Each 30 A switch has six places where an installer's wire joins a spring contact. This part links the two, and 120,000 are needed a year.

Lengths run from the contact's screw axis towards the wire; heights from the seat on a moulded base.
- Contact: a spring jaw or fuse clip with a flat floor 11.4 mm wide and up to 11 long. It is clamped under this part by an M4 screw from below, which needs 4 mm of thread.
- Wire: 14 to 8 AWG copper, held by a bought box lug 8 mm long, centred at 11 mm. The lug's window is 5.5 mm wide and 8 high, and this part and the wire share it.
- A recess 12 mm wide, from -7.1 to 15.1 mm, must stop the part turning when the screws are tightened. Its side walls are cut away beside the contact, to 5.3 mm each way from the screw's axis at a jaw and 5.8 mm at a clip. The lug, 9 mm wide, sits in a pocket 9.6 mm wide in the recess's floor.
- Fuse clips hold a fuse whose underside is 5.3 mm above the seat.

The part is a nut at one end and a tongue for the lug at the other, so a flat blank is enough. I use 3 mm C260 brass. It conducts, takes a thread and leaves 5 mm of the lug's window for the wire; 8 AWG strand is under 4 mm.

The nut end is 11.4 x 13 mm. It covers the contact's floor and has 0.3 mm each side in the recess. Its rounded corners find too little side wall there to stop it turning. The tail does that: it has 0.25 mm each side in the lug's window, and the lug 0.3 mm each side in its pocket, so the part turns 2 or 3 degrees at most. The lug therefore goes on before the contact's screw is tightened. Sheet alone would give 3 mm of thread, so a collar is drawn up to make 4, still clear of the fuse.

The tail is 5 mm wide to pass the lug's window, and ends at 15 mm, level with the lug's far side. Its section of 15 mm² carries 2 A/mm². The wide part ends at 6.5 mm, half a millimetre before the lug.

With no bends, it can be pierced, its collar drawn up and the part blanked in one progressive die, then tapped.

The model, in FreeCAD:

```python
"""Terminal. Its tongue is the nut of a jaw or a fuse clip; a box lug clamps the wire on its tail."""

import FreeCAD as App
import Part
from FreeCAD import Vector

BRASS_T, TONGUE_W, TONGUE_END, TAIL_W, TERMINAL_AT = 3, 11.4, 6.5, 5, 11
BOX_LUG_L = 8
M4 = 4


def collar(body, d, t, length=None):
    """A hole that is extruded from sheet t thick; a tapped one is one diameter long."""
    boss = Part.makeCylinder((d + t) / 2, length or d)
    bore = Part.makeCylinder(d / 2, length or d)
    return body.fuse(boss).cut(bore).removeSplitter()


tongue = Part.makeBox(
    TONGUE_W, 2 * TONGUE_END, BRASS_T, Vector(-TONGUE_W / 2, -TONGUE_END, 0)
)
upright = [e for e in tongue.Edges if e.BoundBox.ZLength > BRASS_T / 2]
tongue = tongue.makeFillet(1.5, upright)
tail = Part.makeBox(
    TAIL_W, TERMINAL_AT + BOX_LUG_L / 2, BRASS_T, Vector(-TAIL_W / 2, 0, 0)
)
terminal = collar(tongue.fuse(tail), M4, BRASS_T)

result = terminal
Part.show(result)
```
